Six cables feed each steered wheel of an outdoor vehicle. They need holding down at two places: on top of a fixed plate, and under a plate that turns with the wheel.

- Cable diameters: 15, 11, 7, 7, 4.5 and 4.5 mm. Side by side and partly stacked, they fill a bed 42 wide and 16 high.
- Both plates offer two M6 threads, 17 deep and 70 mm apart, centred on the bed.
- The cables must stay in their bed under vibration, without being crushed or cut.
- A fitter must be able to add or change one cable without disturbing the plate.
- The place is open to road spray.
- 240 a year.

A small hat bent from 2 mm DC01, with a pad glued inside, does this with two screws and no loose insert. Inside it is 44 wide and 24 high. The 42 × 16 bundle is not crushed, but a bare hat leaves it 8 mm of free height: under vibration it can hop, and the thin cables can climb over the thick one. So a pad of closed-cell EPDM sponge, 40 × 20 and 12 thick, is glued inside the crown after plating. Squeezed to 8, the pad keeps the bundle down and in order, and it still gives way to one more thin cable. A 7 mm cable with nothing on top of it can still lift about 5 mm, but it can't pass over the thick one.

The strip is 20 wide and 90 long. Its 6.6 mm holes are 70 apart, which puts them 11 mm outside the upright walls, so the 10 mm head of an M6 screw clears the wall by 6 mm. The same piece serves above the fixed plate and below the turning one.

It is laser-cut and bent four times, all with one 2 mm inside radius. The pieces are tumbled, because a cut edge would chafe the cable jackets, and then zinc-plated against spray.

The model, in FreeCAD:

```python
"""Cable saddle."""

import FreeCAD as App
import Part
from FreeCAD import Vector

SADDLE_PITCH = 70
SADDLE = (20, 48, 24)  # the 24 inside takes 16 of cables and a sponge pad, 12 thick and squeezed to 8, glued in after plating
WALL = 2
CLEAR = {3: 3.4, 4: 4.5, 5: 5.5, 6: 6.6, 8: 9, 10: 11, 12: 13.5, 16: 17.5, 20: 22}


def pair(dx, dy=0.0, x=0.0, y=0.0):
    return [(x - dx / 2, y - dy / 2), (x + dx / 2, y + dy / 2)]


def holes(shape, places, diameter):
    drills = [Part.makeCylinder(diameter / 2, 3 * WALL, Vector(x, y, -2 * WALL)) for x, y in places]
    return shape.cut(drills)


def near(shape, points):
    return [e for e in shape.Edges if any(e.CenterOfMass.isEqual(p, 0.001) for p in points)]


def folded(points, thickness, radius, width):
    """Bent sheet, centred on the YZ plane: the points follow one skin, and the metal lies to their left."""
    skin = [Vector(0, y, z) for y, z in points]
    normals = [Vector(1, 0, 0).cross(b - a).normalize() for a, b in zip(skin, skin[1:])]
    other = [p + (a + b) * (thickness / (1 + a.dot(b))) for p, a, b in zip(skin, normals[:1] + normals, normals + normals[-1:])]
    section = Part.Face(Part.makePolygon(skin + other[::-1] + skin[:1]))
    section.translate(Vector(-width / 2, 0, 0))
    sheet = section.extrude(Vector(width, 0, 0))
    inner, outer = [], []
    for p, q, a, b in zip(skin[1:], other[1:], normals, normals[1:]):
        if a.cross(b).x < 0:
            p, q = q, p
        outer.append(p)
        inner.append(q)
    sheet = sheet.makeFillet(radius, near(sheet, inner))
    return sheet.makeFillet(radius + thickness, near(sheet, outer))


half, span, drop = SADDLE_PITCH / 2 + 10, SADDLE[1] / 2, SADDLE[2]
saddle = folded([(half, 0), (span - WALL, 0), (span - WALL, -drop), (WALL - span, -drop), (WALL - span, 0), (-half, 0)], WALL, WALL, SADDLE[0])
saddle = holes(saddle, pair(0, SADDLE_PITCH), CLEAR[6])

result = saddle
Part.show(result)
```
